A print head on a robot arm needs a guide on its side for one more feed tube or bundle of leads, up to 20 mm thick, to be added later.

It screws to a flat side plate. Measure x from the robot's tool face and z up from the flange axis.

- M4 threads in the plate: (183, 0) and (135, -83).
- The bundle enters from above at (150, 25), heading down and slightly forward. It leaves at (112, -62), pointing straight back to the arm.
- It mustn't bend tighter than a 25 mm radius on its centre line.
- A hose clamp on the same plate reaches down to z = 47 at x = 111, and the plate ends at z = -90.
- The plate has two windows from x = 128 to 204: one from z = 7 to 66, the other from z = -66 to -7.
- The only load is the bundle's own pull. Indoors, with carbon dust.
- 25 are needed a year.

The path turns through about 112° between two set points, and the guide has to carry its own feet. As one printed piece in PA12 it needs neither a bent tube nor a mould.

It is a tube 28 mm across with a 3 mm wall, so the 22 mm bore leaves 1 mm all round the thickest bundle. The bend's centre line has a radius of 36 mm.

A bend of 26 mm would keep the 25 mm radius only for a bundle of the full 20 mm. A thinner one is pulled against the inside of the bend, where the bore's wall would have a radius of 26 - 11 = 15 mm, so a 4 mm feed tube would bend to 17 mm. With 36 mm that wall has a radius of 25 mm, and the same feed tube bends to 27 mm.

The tube's axis runs 17 mm above the plate, which leaves 3 mm under it. Two flat feet, 5.5 mm thick, grow into the tube's underside. The bore starts 6 mm above the plate, so the feet stay out of it and the bundle meets no step.

Each foot reaches out beside the tube to its 4.5 mm hole, where a driver can come straight down. The lower foot ends level with the plate's edge.

On square edges at the mouths of the bore, a bundle that moves with the arm would chafe. So the bore's rim is rounded to 2 mm at each end.

The model, in OpenSCAD:

```openscad
// Lead guide. X is the brief's x, Y points down (y = -z), and Z runs out from the plate's face.

$fn = 192;

CLEAR_M4 = 4.5;
CLAMP_FOOT = 5.5;
GUIDE_PATH = [[150, 25], [185, -62], [112, -62]];
GUIDE_D = 28;
GUIDE_LUGS = [[183, 0], [135, -83]];
WALL = 3;
MOUTH_R = 2;
BEND_R = 36;  // leaves 25 at the bore's inner wall, where a thin bundle lies
eps = 0.01;

// Turns the brief's (x, z) places into the model's (x, y); with side 1, y = -z.
function sided(spots, side) = [for (p = spots) [p[0], -side * p[1]]];

height = GUIDE_D / 2 + 3;
path = sided(GUIDE_PATH, 1);
lugs = sided(GUIDE_LUGS, 1);

run_in = path[1] - path[0];
heading = atan2(run_in[1], run_in[0]);
turn = 180 - heading;  // the last leg runs along -x
tangent = BEND_R * tan(turn / 2);

// Each leg: its mouth, the direction inwards and its length up to the bend
legs = [
    [path[0], heading, norm(run_in) - tangent],
    [path[2], 0, norm(path[1] - path[2]) - tangent]
];

module slab(w, h, z0, z1, r, spot) {
    translate([spot[0], spot[1], z0])
        linear_extrude(z1 - z0)
            offset(r = r)
                square([w - 2 * r, h - 2 * r], center = true);
}

module at_mouth(leg) {
    translate([leg[0][0], leg[0][1], height])
        rotate([0, 0, leg[1]])
            rotate([0, 90, 0])
                children();
}

// A round rod along the path, longer by extra at both mouths
module rod(r, extra = 0) {
    for (leg = legs)
        at_mouth(leg)
            translate([0, 0, -extra])
                cylinder(r = r, h = leg[2] + extra + eps);
    translate([path[1][0] - tangent, path[1][1] - BEND_R, height])
        rotate([0, 0, heading - 90])
            rotate_extrude(angle = turn)
                translate([BEND_R, 0])
                    circle(r);
}

// Rounds the bore's edge at a mouth
module flare(r, f) {
    rotate_extrude()
        polygon(concat(
            [[0, -eps], [r + f, -eps]],
            [for (a = [0 : 5 : 90]) [r + f - f * sin(a), f - f * cos(a)]],
            [[r, f + eps], [0, f + eps]]
        ));
}

module tube() {
    difference() {
        rod(GUIDE_D / 2);
        rod(GUIDE_D / 2 - WALL, eps);
        for (leg = legs)
            at_mouth(leg)
                flare(GUIDE_D / 2 - WALL, MOUTH_R);
    }
}

difference() {
    union() {
        tube();
        slab(38, 14, 0, CLAMP_FOOT, 5, lugs[0] - [12, 0]);
        slab(14, 36, 0, CLAMP_FOOT, 5, lugs[1] - [0, 11]);
    }
    for (p = lugs)
        translate([p[0], p[1], -eps])
            cylinder(d = CLEAR_M4, h = CLAMP_FOOT + 2 * eps);
}
```
